An axial impeller in a pool robot needs a close ring round it, which also carries the water manifold above. Measure heights from the motor cover's top face, and angles about the pump axis from the rear toward the drive side.

The impeller is 72 mm across. It occupies heights 30 to 49 on an 8 mm shaft, with its blades between 32 and 41. Water comes from below. The cover offers four bosses for 4.2 mm screws at height 12, on a 100 mm circle at 45°, 135°, 225° and 315°.

The manifold's floor rests at 67.5 and has a 75 mm opening. Its 2.9 mm screws come down 50 mm from the axis at −28° and 52 mm from it at 152°. Pressure lifts it with about 34 N.

A 12 mm test finger must not reach the blades from below. On the drive side, a float begins 46 mm from the axis. Make 40,000 a year.

Water slips back round the blade tips, so the ring must be close and round. A 74 mm bore, opening slightly upward for draft, leaves about 1.1 mm at the tips. ABS holds such a size well when moulded, and the loads are light.

The ring starts at height 25 and rises to the manifold's floor, so one wall guides the water all the way. It is 3.1 mm thick at the foot and about 2.2 mm at the top.

Four arms end in hollow legs that step down to the cover's bosses. The screws go in from above, with their heads inside the legs. Water enters between the legs.

Two posts take the manifold's screws in pilot holes 12 mm deep. Each carries about 17 N. Ribs tie them to the ring, since a lone post of that height would sway.

Under the impeller, four rings of 20, 34, 48 and 62 mm on four spokes form the finger guard. Two rings, of 30 and 52 mm, would leave gaps of 10.3 mm beside the shaft and at the outer wall. That is too wide: the standard test finger is 12 mm thick only behind its tapered tip. At 7 mm from its end it measures about 9 mm, and the blades begin 7 mm above the guard's underside, so it would reach them. The four rings leave gaps of about 5.3 mm, which stop the tip some 4 mm in. They cost a further tenth of the inlet's area.

The part in FreeCAD (millimetres):

```python
"""Impeller shroud. The motor cover's top face lies at z = 125, the pump axis at x = 70, y = 0; x runs to the rear, y toward the drive side."""

import math
import FreeCAD as App
import Part
from FreeCAD import Vector

THROAT = (78, 118, 195, 224)
BIG, SMALL = (4.2, 3.3, 8.4), (2.9, 2.3, 6.2)  # thread-forming screws: thread, pilot hole, boss
PUMP = (70, 0)
IMPELLER_R = 36
SHROUD_Z, SHROUD_LEGS, SHROUD_SEAT, GUARD_RINGS = 150, 100, 137, (20, 34, 48, 62)  # the rings leave gaps of about 5.3 mm, which stop the test finger's tapered tip
POST_REACH, POST_TURN = (-52, 50), -28  # the manifold's two screws: distances from the pump axis along one line, and the line's angle
DUCT_WALL = 2.5
MANIFOLD_FLOOR = THROAT[2] - DUCT_WALL


def polar(radius, angle, about=(0, 0)):
    return about[0] + radius * math.cos(math.radians(angle)), about[1] + radius * math.sin(math.radians(angle))


POSTS = [polar(reach, POST_TURN, PUMP) for reach in POST_REACH]


def band(line, side, z0, z1, draft=1.0):
    """A straight bar along a line, reaching out by side to its left and right, narrowing from z0 to z1 by the draft."""
    start, end = [Vector(*p, 0) for p in line]
    along = (end - start).normalize()
    across = Vector(-along.y, along.x, 0)

    def outline(inset, z):
        a = start + along * inset + Vector(0, 0, z)
        b = end - along * inset + Vector(0, 0, z)
        s = across * (side - inset)
        return Part.makePolygon([a - s, b - s, b + s, a + s, a - s])

    if not draft:
        return Part.Face(outline(0, z0)).extrude(Vector(0, 0, z1 - z0))
    inset = abs(z1 - z0) * math.tan(math.radians(draft))
    return Part.makeLoft([outline(0, z0), outline(inset, z1)], True, True)


def cone(d, at, z0, z1, draft):
    """A round body of diameter d at z0, narrowing toward z1 by the draft."""
    height = abs(z1 - z0)
    return Part.makeCone(d / 2, d / 2 - height * math.tan(math.radians(draft)), height, Vector(*at, z0), Vector(0, 0, z1 - z0))


def pilot(at, d, z0, z1):
    """Deep holes on tapered pins; d holds half way down."""
    return cone(d + abs(z1 - z0) * 0.012, at, z0, z1, 0.7)


def turned(profile):
    """A profile of radius and height, revolved about the pump axis."""
    points = [Vector(PUMP[0] + x, PUMP[1], z) for x, z in profile]
    return Part.Face(Part.makePolygon(points + points[:1])).revolve(Vector(*PUMP, 0), Vector(0, 0, 1), 360)


def post(d, at, z0, z1, draft=1.0):
    """A round post of diameter d at z1 that thickens toward its root at z0."""
    return cone(d + 2 * abs(z1 - z0) * math.tan(math.radians(draft)), at, z0, z1, draft)


LEGS = [polar(SHROUD_LEGS / 2, turn, PUMP) for turn in (45, 135, 225, 315)]


def guard(z0, z1, inner, outer, spokes):
    """The finger guard's rings and spokes."""
    rings = [turned([(d / 2 - 0.85, z0), (d / 2 + 0.85, z0), (d / 2 + 0.7, z1), (d / 2 - 0.7, z1)]) for d in GUARD_RINGS]
    return rings + [band([polar(r, 360 * (k + 0.5) / spokes, PUMP) for r in (inner, outer)], 0.95, z0, z1 - 0.3) for k in range(spokes)]


r, top = IMPELLER_R + 1, MANIFOLD_FLOOR

shroud = cone(2 * r + 6.2, PUMP, SHROUD_Z, top, 0.6)
arms = [band([PUMP, at], 4, SHROUD_Z, SHROUD_Z + 2.5, 0) for at in LEGS] + [band([PUMP, at], 3, SHROUD_Z, SHROUD_Z + 2.5, 0) for at in POSTS]
ribs = [band([PUMP, at], 1.3, SHROUD_Z, top - 8, 0.6) for at in POSTS]
posts = [post(13, at, SHROUD_Z + 2.5, SHROUD_SEAT) for at in LEGS] + [post(SMALL[2] + 0.6, at, SHROUD_Z, top, 0.6) for at in POSTS]
shroud = shroud.fuse(arms + ribs + posts).removeSplitter()

bores = [post(8.6, at, SHROUD_Z + 2.5, SHROUD_SEAT + 2.5) for at in LEGS] + [post(3.4, at, SHROUD_Z, top - 15, 0.6) for at in POSTS]
shroud = shroud.cut(bores + [post(2 * r, PUMP, top, SHROUD_Z, 0.6)])

shroud = shroud.fuse(guard(SHROUD_Z, SHROUD_Z + 3.5, GUARD_RINGS[0] / 2, r + 1, 4)).removeSplitter()

holes = [Part.makeCylinder((BIG[0] + 0.3) / 2, 3, Vector(*at, SHROUD_SEAT)) for at in LEGS]
holes += [pilot(at, SMALL[1], top, top - 12) for at in POSTS]

result = shroud.cut(holes).removeSplitter()
Part.show(result)
```
